A ceiling robot keeps its position counts with a battery case that sits in the lid. This part closes the lid's opening and carries the case. Sizes are from the opening's centre.

- Lid: a flat pad, 130.8 mm square, round an opening 95 mm square. M5 threads, 10 deep, at (±56, ±56) and (0, ±56). A rubber gasket lies between, squeezed to 1.6 mm.
- Battery case, 720 g: its body is 73 mm square and passes down through the part. Its flange is 96 mm square and 4 thick, on a gasket squeezed to 1.2 mm, with screw holes at (±42, ±42).
- The case's M4 screws reach 11 mm below their sealing washers. Nobody can reach the underside to hold a nut.
- Daily hosing; IP67.
- 200 a year.

The part is a flat cover with two bolt patterns, so it is laser-cut from 5052-H32 sheet and painted. No bend or pocket is needed.

The thickness comes from the case's screws. With no access from below, the panel itself must hold their threads. Of the 11 mm under the washer, the flange takes 4 and the gasket 1.2, which leaves 5.8 mm. A 6 mm sheet uses all of that, nearly one and a half diameters of M4.

The outline is 130 mm square with 10 mm corners, so it stays on the pad. Six 5.5 mm holes take the M5 screws. The cut-out is 74 mm square, half a millimetre clear of the case on each side.

The M4 holes lie over the lid's opening and so lead into the sealed room. The screws' sealing washers and the case's gasket shut them.

The part in build123d (millimetres):

```python
"""Battery panel."""

from build123d import *

PANEL_T = 6
PANEL_EDGE = 9
CELL_PANEL = (130, 130)
CELL_HOLES, CELL_CUT = (84, 84), (74, 74)
DOWN = (Align.CENTER, Align.CENTER, Align.MAX)


def corners(w, h, x=0):
    return [(x + i * w / 2, j * h / 2) for i in (-1, 1) for j in (-1, 1)]


def above(z):
    """A face at height z that looks up."""
    return Plane.XY.offset(z)


def holes(face, points, d, depth):
    with Locations(face), Locations(*points):
        Cylinder(d / 2, depth, align=DOWN, mode=Mode.SUBTRACT)


def panel_screws(size):
    w, h = size[0] - 2 * PANEL_EDGE, size[1] - 2 * PANEL_EDGE
    return corners(w, h) + [(0, -h / 2), (0, h / 2)]


size = CELL_PANEL
places = (0,)
cut_out = CELL_CUT
screws = CELL_HOLES

with BuildPart() as plate:
    with BuildSketch():
        RectangleRounded(*size, 10)
        with Locations(*[(x, 0) for x in places]):
            RectangleRounded(*cut_out, 3, mode=Mode.SUBTRACT)
    extrude(amount=PANEL_T)
    holes(above(PANEL_T), panel_screws(size), 5.5, PANEL_T)
    holes(above(PANEL_T), [p for x in places for p in corners(*screws, x)], 4, PANEL_T)

result = plate.part
```
